We need 40 tubes a year for the front bay of an underwater glider's pressure hull. Each spans 700 mm between the shoulders of two end pieces, flush with their Ø220. From each shoulder a spigot reaches 36 into the tube: a Ø205.8 band for the first 11, then Ø204 f7 with two O-rings between 15 and 27, which stand 205.5 across before they are squeezed. Eight M5 threads lie round each band, 7.5 from the shoulder.

A Ø198 battery pack travels inside and must not touch. Near the front, four feet that reach 100.7 mm from the axis bear on the bore, and the tube slides over them. Outside is seawater at 10 MPa, with a proof test at 12.5 MPa; inside is a slight vacuum.

Buckling governs a tube this long. With a Ø202 bore the wall is 9, and the short-tube formula gives about 24 MPa elastic over the 628 between spigots. Out-of-roundness eats into that, so the bore is honed round within 0.1 and I count on 15 MPa. Hoop stress at proof is 2 × 12.5 × 110² / (110² − 101²) = 159 MPa, and 178 in the slightly wider seal bores, against 240 for 6061-T6. The bore leaves the pack 2 mm all round and the feet 0.3 mm.

The Ø204 seal bores run in only 38, just past the spigots, so the full wall stands between them. The first 11 of each mouth is relieved to Ø206. The O-rings therefore pass the screw holes untouched, and a 20° lead-in behind the holes squeezes them.

The screws are countersunk to keep the outside smooth. The tube is turned from thick stock, honed and drilled, then hard-anodised inside and painted outside.

CAD program (build123d, mm):

```python
"""Fore tube."""

import math
from typing import NamedTuple
from build123d import *

HULL_R = 110
TUBE_BORE_R = 101  # honed round within 0.1, so that the tubes bear 15 MPa and more
SEAL_BORE_R = 102  # 204 H8
SCREW_BORE_R, SCREW_BORE_L = 103, 11  # the O-rings, 205.5 across, pass the screw holes untouched
SPIGOT_L = 36  # its nose is guided in the seal bore before the first O-ring reaches the screw holes
SHORT_BORE_L = SPIGOT_L + 2
JOINT_SCREWS, JOINT_SCREW_IN = 8, 7.5
FRONT_CAP_AT = 1990
FORE_RING_AT = 1280
BAND_W = 20
FORE_TUBE_L = FRONT_CAP_AT - FORE_RING_AT - BAND_W / 2
PLUS_Z = (0, 0, 1)
CLEARANCE = {3: 3.4, 4: 4.5, 5: 5.5, 6: 6.6}
SUNK = 0.3  # countersunk heads lie this far under the surface


class Drilling(NamedTuple):
    """A hole from its mouth along a direction. With a pitch it is tapped to its depth; fit means reamed."""

    at: tuple
    along: tuple
    d: float
    depth: float
    pitch: float = 0
    sink: float = 0
    fit: bool = False
    blind: bool = False

    @property
    def drill_d(self):
        return round(self.d - self.pitch, 1)

    @property
    def drill_depth(self):
        return self.depth + 2 * self.pitch * self.blind


def polar(radius, count, first=45):
    angles = [math.radians(first + k * 360 / count) for k in range(count)]
    return [(radius * math.cos(a), radius * math.sin(a)) for a in angles]


def radial(radius, z, count, first=0):
    return [((radius * x, radius * y, z), (-x, -y, 0)) for x, y in polar(1, count, first)]


def plain(mouths, d, depth, **kind):
    return [Drilling(at, along, d, depth, **kind) for at, along in mouths]


def countersunk(mouths, screw, depth, sunk=SUNK):
    return plain(mouths, CLEARANCE[screw], depth, sink=2.24 * screw + 2 * sunk)


def drill(*groups):
    """Cuts groups of like holes into the part being built."""
    for group in groups:
        hole = group[0]
        r, core = hole.d / 2, hole.drill_d / 2
        wall = [(hole.sink / 2 + 1.5, -1.5), (r, hole.sink / 2 - r)] if hole.sink else [(r, 0)]
        wall.append((r, hole.depth))
        if hole.pitch and hole.blind:
            wall += [(core, hole.depth), (core, hole.drill_depth)]
        point = hole.drill_depth + 0.6 * core * hole.blind
        with Locations(*[Plane(origin=h.at, z_dir=h.along, x_dir=None if h.along[2] else PLUS_Z) for h in group]):
            add(turned([(0, wall[0][1]), *wall, (0, point)]), mode=Mode.SUBTRACT)


def sketch(path, plane=Plane.XY):
    """A closed outline. A point with a third number is reached by an arc of that radius, anticlockwise if positive."""
    with BuildSketch(plane) as outline:
        with BuildLine():
            for a, b in zip([path[-1], *path], path):
                if len(b) == 3:
                    RadiusArc(a[:2], b[:2], -b[2])
                elif math.dist(a[:2], b) > 1e-6:
                    Line(a[:2], b)
        make_face()
    return outline.sketch


def section(path):
    """Half the section of a round piece, as (radius, z)."""
    return sketch(path, Plane.XZ)


def turned(path):
    with BuildPart() as body:
        revolve(section(path), Axis.Z)
    return body.part


def backwards(path):
    points = [p[:2] for p in reversed(path)]
    arcs = [(), *[tuple(-r for r in p[2:]) for p in reversed(path[1:])]]
    return [(*p, *arc) for p, arc in zip(points, arcs)]


def flipped(path, about=0):
    """The path mirrored in z, in the same order."""
    return [(p[0], 2 * about - p[1], *[-r for r in p[2:]]) for p in path]


TUBE_MOUTH = [(SCREW_BORE_R + 0.5, 0), (SCREW_BORE_R, 1.4), (SCREW_BORE_R, SCREW_BORE_L), (SEAL_BORE_R, SCREW_BORE_L + 2.8)]  # 20 degree lead-ins
TUBE_EDGE = [(HULL_R - 0.4, 0), (HULL_R, 0.4)]


def joint_mouths(radius, *heights):
    return [m for z in heights for m in radial(radius, z, JOINT_SCREWS, 180 / JOINT_SCREWS)]


def tube_holes(length):
    return countersunk(joint_mouths(HULL_R, JOINT_SCREW_IN, length - JOINT_SCREW_IN), 5, 9)


def tube_mouth(bored):
    return [*TUBE_MOUTH, (SEAL_BORE_R, bored), (TUBE_BORE_R, bored + 4)]


length = FORE_TUBE_L
bored = SHORT_BORE_L

end = backwards(tube_mouth(bored)) + TUBE_EDGE
with BuildPart() as tube:
    revolve(section(end + backwards(flipped(end, length / 2))), Axis.Z)
    drill(tube_holes(length))

result = tube.part
```
